- Moves the second finger of a small gripper, driven only through its teeth. One per gripper, 150 a year.
- Datum: its pivot axis, with the palm's upper face at z = 0.
- The palm is 3.3 mm thick at the pivot, bored 2.95 to run on a 2.9 × 13 mm tapping screw put in from above.
- Below the palm a servo case passes under the crank beside the pivot, its side 2.7 mm from the axis and its top at z = −5.8.
- Driving gear: 13.6 mm away, 1:1, module 0.8, 20° pressure angle, teeth from z = 0.3 to 4.5.
- Finger pivot: 23.8 mm out, also on a 2.9 mm screw, in a fork open from z = −3.45 to 0.15.
- Swing: 64°.
- Torque: up to 180 N mm at motor stall, if only this finger is blocked.
- The finger must not tilt noticeably when it grips.

With no shaft of its own, the crank has to resist tilting on a single screw. It grips the palm like a fork: the toothed hub lies above it, 4.35 mm thick, and a 1.9 mm ear lies below. The screw cuts its thread in both, so it is held at both ends and turns in the palm's bore.

The ear's underside is at z = −5.5, which leaves 0.3 mm over the servo case. That is why it is so thin.

Six teeth of a 17-tooth wheel cover the 64° swing. At worst they carry 180 / 6.8 = 26 N, so the piece is solid PLA in 0.1 mm layers. It prints on its upper face, with support under the fork and the finger tongue.

The tongue is 3.1 mm thick in the finger's 3.6 mm fork, which allows for its rough supported face. Its bore is drilled to 2.95 mm to run freely.

CAD program (build123d, mm):

```python
"""Follower crank. The pivot's axis is Z, but the palm's upper face is at z = 5 here, so heights are 5 mm more than in the brief.
The middle layer is the palm's own, from z = 1.7 to 5."""

import math
from build123d import *

CASE_TOP = 4.1
HORN_FACE = 11.9
RUN_GAP = 0.3
PIVOT_PILOT = 2.3
PIVOT_BORE = 2.95
LAYER, EAR_T, PALM_TOP, FORK_GAP = 3.3, 3.3, 5, 0.15
MID_LOW = PALM_TOP - LAYER
STACK_LOW, STACK_TOP = MID_LOW - FORK_GAP - EAR_T, PALM_TOP + FORK_GAP + EAR_T
STACK = STACK_TOP - STACK_LOW
CRANK_TONGUE = LAYER - 0.2  # the cranks' faces that are printed on support are rough, and get the wider gap
MODULE, TEETH, BACKLASH, GEAR_TOP = 0.8, 17, 0.1, 9.5
CRANK_L = 23.8
CRANK_OPEN = 64.5
EYE_R = 3.7
EAR_R = 4.2
HUB_R = 7.4
STUB_FACE = PALM_TOP + 2
PALM_TABS = STUB_FACE - HORN_FACE
EAR_LOW = PALM_TABS + CASE_TOP + RUN_GAP  # the follower's fork passes over the servo
UP = (Align.CENTER, Align.CENTER, Align.MIN)
DOWN = (Align.CENTER, Align.CENTER, Align.MAX)


def polar(r, angle):
    return Vector(r * math.cos(math.radians(angle)), r * math.sin(math.radians(angle)))


def eye(thickness):
    """The middle layer round a pivot, bevelled to find its way into the fork."""
    with BuildPart() as disc:
        Cylinder(EYE_R, thickness)
        chamfer(disc.edges().filter_by(GeomType.CIRCLE), 0.3)
    return disc.part


def gear_outline(first, count):
    """A hub with a sector of involute teeth, 20 degrees pressure angle; the first tooth stands at this angle."""
    pitch_r, pressure = MODULE * TEETH / 2, math.radians(20)
    base_r, root_r, tip_r = pitch_r * math.cos(pressure), pitch_r - 1.25 * MODULE, pitch_r + MODULE
    involute = lambda r: math.tan(math.acos(base_r / r)) - math.acos(base_r / r)
    half = lambda r: math.degrees((math.pi * MODULE - BACKLASH) / 4 / pitch_r + involute(pitch_r) - involute(r))
    radii = [base_r + (tip_r - base_r) * k / 4 for k in range(5)]
    step = 360 / TEETH
    start, end = first - step + half(base_r), first + count * step - half(base_r)
    with BuildSketch() as outline:
        with BuildLine():
            last = polar(root_r, start)
            for k in range(count):
                rise, fall = ([polar(r, first + k * step + side * half(r)) for r in radii] for side in (-1, 1))
                foot, heel = (polar(root_r, first + k * step + side * half(base_r)) for side in (-1, 1))
                RadiusArc(last, foot, -root_r)
                Line(foot, rise[0])
                Spline(*rise)
                RadiusArc(rise[-1], fall[-1], -tip_r)
                Spline(*fall)
                Line(fall[0], heel)
                last = heel
            RadiusArc(last, polar(root_r, end), -root_r)
            Line(polar(root_r, end), polar(HUB_R, end + 8))
            ThreePointArc(polar(HUB_R, end + 8), polar(HUB_R, (start + end) / 2 + 180), polar(HUB_R, start - 8))
            Line(polar(HUB_R, start - 8), polar(root_r, start))
        make_face()
    return outline.sketch


def crank_arm(side):
    """Along X, set to the outer side so that it clears the palm, and the link that guides the finger on the crank's inner side, until well past the jaws' meeting."""
    with BuildSketch() as outline:
        Polygon((0, side * 0.6), (CRANK_L, side * -0.8), (CRANK_L, side * 3.1), (2, side * (HUB_R - 0.3)), align=None)
    return outline.sketch


def crank(side, first, count, thick_from, low, gap):
    """The gear's axis is Z, the arm lies along X, and its end is a tongue in the middle layer; the gear lies over the palm by the gap."""
    with BuildPart() as piece:
        with BuildSketch(Plane.XY.offset(low)):
            add(crank_arm(side))
        extrude(amount=GEAR_TOP - low, dir=(0, 0, 1))
        with Locations((0, 0, PALM_TOP + gap)):
            Cylinder(thick_from, LAYER + gap + RUN_GAP, align=DOWN, mode=Mode.SUBTRACT)
        with Locations((CRANK_L, 0)):
            Cylinder(EAR_R + 0.4, 4 * STACK, mode=Mode.SUBTRACT)
        with BuildSketch(Plane.XY.offset(MID_LOW)):
            add(crank_arm(side))
            Circle(CRANK_L - EAR_R - 2, mode=Mode.SUBTRACT)
        extrude(amount=CRANK_TONGUE, dir=(0, 0, 1))
        with Locations((CRANK_L, 0, MID_LOW + CRANK_TONGUE / 2)):
            add(eye(CRANK_TONGUE))
            Hole(PIVOT_BORE / 2)
        extrude(Plane.XY.offset(PALM_TOP + gap) * gear_outline(first, count), GEAR_TOP - PALM_TOP - gap, dir=(0, 0, 1))
    return piece.part


with BuildPart() as piece:
    add(crank(-1, 90 + CRANK_OPEN - 3.25 * 360 / TEETH, 6, 10, EAR_LOW, FORK_GAP))
    with Locations((0, 0, EAR_LOW)):  # lower ear, under the palm
        Cylinder(EYE_R, MID_LOW - RUN_GAP - EAR_LOW, align=UP)
    with BuildSketch(Plane.XY.offset(EAR_LOW)):
        Polygon((-EYE_R, -EYE_R), (0, -EYE_R), (2 * HUB_R, -HUB_R), (2 * HUB_R, -2 * HUB_R), (-EYE_R, -2 * HUB_R), align=None)
    extrude(amount=MID_LOW - RUN_GAP - EAR_LOW, dir=(0, 0, 1), mode=Mode.SUBTRACT)
    with Locations((0, 0, GEAR_TOP)):
        Hole(PIVOT_PILOT / 2)

result = piece.part
```
